A restaurant robot carries two of these trays, 1,200 a year, each with 5 kg of dishes, in the common 14 × 18 inch format (456 mm wide, 356 deep). Measured from the middle of its underside, each rests on four 16 mm seats with M4 threads at ±196 across, 118 back and 82 forward, and on 12 mm rubber feet at ±70 across, which stand 88 back and at 0 under the upper tray, and 83 back and 47 forward under the lower. Soup is spilt on them, they are wiped many times a day, and a guest may lean on the front edge with up to 200 N, at which point the robot starts to tip.

A shallow dish with no undercuts, at 1,200 a year, suits ABS sheet drawn over a plug and trimmed on a router. ABS is tough, and the dish has no joints to trap food.

The floor alone wouldn't stand the leaning guest: 200 N × 96 mm over a section 412 × 2.8 mm gives 36 MPa, close to what ABS holds. So the edge turns up 22 mm all round and ends in a flat rim. The upright sides take most of that bending, and they keep a spill in.

The sides slope 22 degrees to come off the plug. An 8 mm radius at their foot wipes clean and limits thinning. The outer corners are 55 mm, kind to guests' elbows.

About 412 × 312 mm of floor stays flat, which takes in the four 4.5 mm screw holes. One tray serves both levels, because the rubber feet need no holes.

The part in CadQuery (millimetres):

```python
"""Tray."""

import math
import cadquery as cq

CLEAR = {3: 3.4, 4: 4.5, 5: 5.5, 6: 6.6, 8: 8.5}
TRAY, TRAY_CORNER, TRAY_DEPTH, TRAY_RIM, TRAY_DRAFT, TRAY_T, TRAY_ROOT = (456, 356), 55, 22, 9, 22, 2.8, 8  # 14 x 18 inch cafeteria size
TRAY_SCREW_X, TRAY_SCREW_Y = 196, (118, -82)


def tray_outline(inset=0):
    return (
        cq.Sketch()
        .rect(TRAY[0] - 2 * inset, TRAY[1] - 2 * inset)
        .vertices()
        .fillet(TRAY_CORNER - inset)
        .reset()
    )


def tray_form(skin_t, margin):
    """The rim's plane with the dish hanging from it, grown by the sheet's thickness."""
    slope = math.tan(math.radians(TRAY_DRAFT))
    top, bottom = TRAY_DEPTH - skin_t, TRAY_T - skin_t
    mouth = TRAY_RIM - skin_t * math.tan(math.radians(45 - TRAY_DRAFT / 2))
    dish = (
        cq.Workplane("XY")
        .placeSketch(
            tray_outline(mouth).moved(cq.Location(cq.Vector(0, 0, top))),
            tray_outline(mouth + (top - bottom) * slope).moved(cq.Location(cq.Vector(0, 0, bottom))),
        )
        .loft(ruled=True)
    )
    rim = cq.Workplane("XY", origin=(0, 0, top)).box(
        TRAY[0] + 2 * margin, TRAY[1] + 2 * margin, 12, centered=(True, True, False)
    )
    mouth_edges = cq.selectors.BoxSelector(
        (-TRAY[0] / 2, -TRAY[1] / 2, top - 0.5),
        (TRAY[0] / 2, TRAY[1] / 2, top + 0.5),
        boundingbox=True,
    )
    return (
        dish.union(rim)
        .faces("<Z")
        .edges()
        .fillet(TRAY_ROOT + skin_t)
        .edges(mouth_edges)
        .fillet(2 * TRAY_T - skin_t)
    )


TRAY_SCREWS = [(s * TRAY_SCREW_X, y) for s in (1, -1) for y in TRAY_SCREW_Y]

screw_holes = (
    cq.Workplane("XY", origin=(0, 0, -1))
    .pushPoints(TRAY_SCREWS)
    .circle(CLEAR[4] / 2)
    .extrude(1 + 2 * TRAY_T)
)

tray = (
    tray_form(TRAY_T, 10)
    .cut(tray_form(0, 20))
    .intersect(cq.Workplane("XY").placeSketch(tray_outline()).extrude(TRAY_DEPTH))
    .cut(screw_holes)
)

result = tray
```
